Front plate for an underwater camera head, 0.6 MPa outside, 100 a year. Datum: middle of its back face, x across, z up.

The housing's flat front is 109 x 66 mm, corners cut from (39, 33) to (54.5, 21). Its O-ring groove, 2 mm wide, reaches x = ±48, z = ±27. M2.5 threads: (±36, ±29.5), (±50.5, ±18.5) and, 0.7 mm shallower, (±50.5, 0).

The camera looks out at (0, 2) through 42 x 5 glass. Behind the glass is a seat ring, 45.1 mm across, 1.2 mm thick under the glass and 2.5 mm at its rim, flush with your back face. A 2 mm O-ring seals the glass's edge; a 1.5 mm soft gasket lies in front.

LED boards, 14 x 1.6, sit at (±34.5, -16) behind 13 x 2 windows; 6 mm lasers at (±34.5, 14) behind 5 x 1.5 windows. A bracket holding the seat ring takes M3 screws at (±24.2, 18) and (±24.2, -17).

The window's stack sets the thickness. Seat 1.2, glass 5 and gasket squeezed to 1.2 mm make a pocket 7.4 mm deep from the back. A 10 mm plate leaves a 2.6 mm lip, which is enough because water pushes the glass away from it. The lip's 36 mm opening is chamfered by 2 mm.

Round the glass the bore widens to 45.2 mm for a depth of 5.2 mm. That squeezes the O-ring by 20% and leaves it 2.7 mm in front of the seat's rim. A 60 degree lead-in keeps the ring from being cut. It is 46.4 mm across, and centred at z = 2 it would reach z = 25.2, 0.2 mm over the housing's groove, which starts at 25; the screws' play can add another 0.2 mm, and the water pushes the housing's O-ring inward onto that edge. So the window sits 0.5 mm lower, at z = 1.5: the lead-in ends at 24.7, and at 24.9 with the play. The bracket's designer is asked to bring its bore and the camera down by the same 0.5 mm.

Small windows are glued into counterbores from the front, which seals them, LEDs and lasers into seats from the back. Ten screws follow the housing's threads, all outside the seal; the middle pair is sunk 4 mm instead of 2.6 and takes shorter screws.

It is milled from 6061-T6 plate: the front with its ports, then the back with sealing face and seats together. Anodising follows.

The model, in build123d:

```python
"""Faceplate."""

import math
from dataclasses import dataclass
from build123d import *

SIDES = (1, -1)  # left, right
X, Y, Z = Vector(1, 0, 0), Vector(0, 1, 0), Vector(0, 0, 1)
PITCH = {2: 0.4, 2.5: 0.45, 3: 0.5, 4: 0.7, 5: 0.8}  # ISO metric coarse
CLEARANCE = {2: 2.4, 2.5: 2.9, 3: 3.4, 4: 4.5}  # ISO 273 medium
CAP_HEAD = {2: (3.8, 1.5), 2.5: (4.5, 2), 3: (5.5, 2.5), 4: (7, 3)}  # ISO 4762: head, key
SQUEEZED = 0.8  # squeezed rubber, gasket or O-ring, as a share of its free thickness
BOARD_T = 1.6
SEAL_LEAD = 0.6  # a bore that an O-ring enters opens so much a side, by a 60 degree cone
DRUM_X = 54.5
FACE_T = 10
FACE_Z = 33
FACE_CORNER = (39, 21)
FACE_CHAMFER = 1
FACE_SCREWS = [(s * x, t * z) for s in SIDES for t in SIDES for x, z in ((36, 29.5), (50.5, 18.5))], [(s * 50.5, 0) for s in SIDES]
FACE_COUNTER = (2.6, 4)
LENS_Z, LENS_D, LENS_CHAMFER = 1.5, 36, 2  # at z = 2 the glass bore's lead-in would cut in over the housing's O-ring groove
GLASS_D, GLASS_T, GASKET_T = 42, 5, 1.5
GLASS_CORD, GLASS_GROOVE_W, SEAT_T, SEAT_RIM = 2, 2.7, 1.2, 1.3
GLASS_GLAND_D = GLASS_D + 2 * SQUEEZED * GLASS_CORD
GASKET_SET = SQUEEZED * GASKET_T
LIGHTS, LIGHT_GLASS, LIGHT_BORE = [(s * 34.5, -16) for s in SIDES], (13, 2), 10.5
LASERS = [(s * 34.5, 14) for s in SIDES]
LASER_GLASS = (5, 1.5)
LASER_D = 6
LASER_SEAT = 4
LED_BOARD_D, LED_SEAT = 14, BOARD_T + 0.2  # bedded in heat-conducting glue
CRADLE_SCREWS = [(s * 24.2, z) for s in SIDES for z in (18, -17)]


def at(point, way=Z, across=None):
    """A place whose Z points along way."""
    return Plane(origin=point, z_dir=way, x_dir=across).location


def outline(corners):
    """A flat face through corners (x, y) or (x, y, radius)."""
    points, edges, arcs = [Vector(c[0], c[1]) for c in corners], [], []
    for k, (p, c) in enumerate(zip(points, corners)):
        radius = c[2] if len(c) > 2 else 0
        back, on = (points[k - 1] - p).normalized(), (points[(k + 1) % len(points)] - p).normalized()
        half = math.radians(back.get_angle(on)) / 2
        arcs.append((p + back * (radius / math.tan(half)), p + (back + on).normalized() * (radius / math.sin(half) - radius), p + on * (radius / math.tan(half))) if radius else (p, p, p))
    for k, (start, middle, end) in enumerate(arcs):
        if (start - arcs[k - 1][2]).length > 1e-6:
            edges.append(Edge.make_line(arcs[k - 1][2], start))
        if (end - start).length > 1e-6:
            edges.append(Edge.make_three_point_arc(start, middle, end))
    face = Face(Wire(edges))
    return face if face.normal_at().Z > 0 else -face


def both_halves(half):
    return half + [(-c[0], *c[1:]) for c in reversed(half)]


def chamfered(profile):
    """A turned profile's corners (r, z) or (r, z, chamfer) as plain points."""
    points = []
    for k, c in enumerate(profile):
        near = [profile[k - 1], profile[(k + 1) % len(profile)]] if len(c) > 2 else []
        points += [tuple(round(c[i] + (n[i] - c[i]) * c[2] / math.dist(n[:2], c[:2]), 4) for i in (0, 1)) for n in near] or [c]
    return points


def section(profile):
    """The half section that revolves about Z."""
    return Face(Wire.make_polygon([(r, 0, z) for r, z in chamfered(profile)]))


def across_y(y):
    """Sketch in (X, Z), extrude toward -Y."""
    return Plane.XZ.offset(-y)


@dataclass(frozen=True)
class Drilling:
    """A hole that runs down Z from its mouth."""

    d: float
    depth: float
    through: bool = False
    pitch: float = 0  # tapped to depth
    fit: bool = False  # reamed or bored
    flat: bool = False  # flat floor
    sink: float = 0  # diameter of a cone at the mouth
    angle: float = 90  # that cone's
    counter: tuple = ()  # counterbore: diameter, depth
    slot: float = 0  # milled so much longer than wide, along X
    band: str = "H7"  # of a bored fit

    @property
    def core(self):
        return round(self.d - (0.2 if self.fit and not self.flat else self.pitch), 2)

    @property
    def drilled(self):
        return self.depth if self.through or self.flat else round(self.depth + 1.8 * self.pitch + 0.7 * self.fit, 1)

    def profile(self):
        r, core = self.d / 2, self.core / 2
        if self.counter:
            mouth = [(self.counter[0] / 2, 0), (self.counter[0] / 2, -self.counter[1]), (r, -self.counter[1])]
        else:
            mouth = [(self.sink / 2, 0), (r, (r - self.sink / 2) / math.tan(math.radians(self.angle / 2)))] if self.sink else [(r, 0)]
        pilot = [(core, -self.depth), (core, -self.drilled)] if self.drilled > self.depth else []
        point = 0 if self.through or self.flat else core / math.tan(math.radians(70))
        return [(0, 0), *mouth, (r, -self.depth), *pilot, (0, -self.drilled - point)]


def tapped(d, depth, through=False, pitch=0):
    return Drilling(d, depth, through, pitch or PITCH[d])


def clear(d, depth, counter=0):
    return Drilling(CLEARANCE[d], depth, True, counter=(CAP_HEAD[d][0] + 0.5, counter) if counter else ())


def seal_bore(d, depth):
    return Drilling(d, depth, fit=True, flat=True, sink=d + 2 * SEAL_LEAD, angle=60)


def seat(d, depth):
    return Drilling(d, depth, flat=True)


HOLE_TABLE = []  # every hole cut so far, with its place


def slot_room(hole):
    """What a slot and its lead-in take away."""
    with BuildPart() as room:
        for width, depth, taper in ((hole.d, hole.depth, 0), (hole.sink, (hole.sink - hole.d) / 2, 45)):
            with BuildSketch(Plane(origin=(0, 0, 0), x_dir=X, z_dir=-Z)):
                SlotCenterToCenter(hole.slot, width)
            extrude(amount=depth, taper=taper)
    return room.part


def drill(hole, places):
    """Cuts the hole at each place in the piece that is being built."""
    HOLE_TABLE.extend((hole, place) for place in places)
    room = slot_room(hole) if hole.slot else Solid.revolve(section(hole.profile()), 360, Axis.Z)
    with Locations(*places):
        add(room, mode=Mode.SUBTRACT)


WINDOW_ROOM = SEAT_T + GLASS_T + GASKET_SET

half = [(FACE_CORNER[0], -FACE_Z, 3), (DRUM_X, -FACE_CORNER[1], 3), (DRUM_X, FACE_CORNER[1], 3), (FACE_CORNER[0], FACE_Z, 3)]
front, back = (lambda points: [at((x, -FACE_T, z), -Y) for x, z in points]), (lambda points: [at((x, 0, z), Y) for x, z in points])
with BuildPart() as plate:
    with BuildSketch(across_y(0)):
        add(outline(both_halves(half)))
    extrude(amount=FACE_T)
    chamfer(plate.faces().sort_by(Axis.Y)[0].edges(), FACE_CHAMFER / 2)
    drill(Drilling(LENS_D, FACE_T, True, flat=True, sink=LENS_D + 2 * LENS_CHAMFER), front([(0, LENS_Z)]))
    drill(seat(GLASS_D + 0.4, WINDOW_ROOM), back([(0, LENS_Z)]))
    drill(seal_bore(GLASS_GLAND_D, SEAT_T + SEAT_RIM + GLASS_GROOVE_W), back([(0, LENS_Z)]))
    drill(Drilling(LIGHT_BORE, FACE_T, True, counter=(LIGHT_GLASS[0] + 0.2, LIGHT_GLASS[1] + 0.5)), front(LIGHTS))
    drill(seat(LED_BOARD_D + 0.2, LED_SEAT), back(LIGHTS))
    drill(Drilling(3, FACE_T, True, counter=(LASER_GLASS[0] + 0.2, LASER_GLASS[1] + 0.5)), front(LASERS))
    drill(seat(LASER_D + 0.1, LASER_SEAT), back(LASERS))
    for screws, depth in zip(FACE_SCREWS, FACE_COUNTER):
        drill(clear(2.5, FACE_T, counter=depth), front(screws))
    drill(tapped(3, 6.8), back(CRADLE_SCREWS))

result = plate.part
```
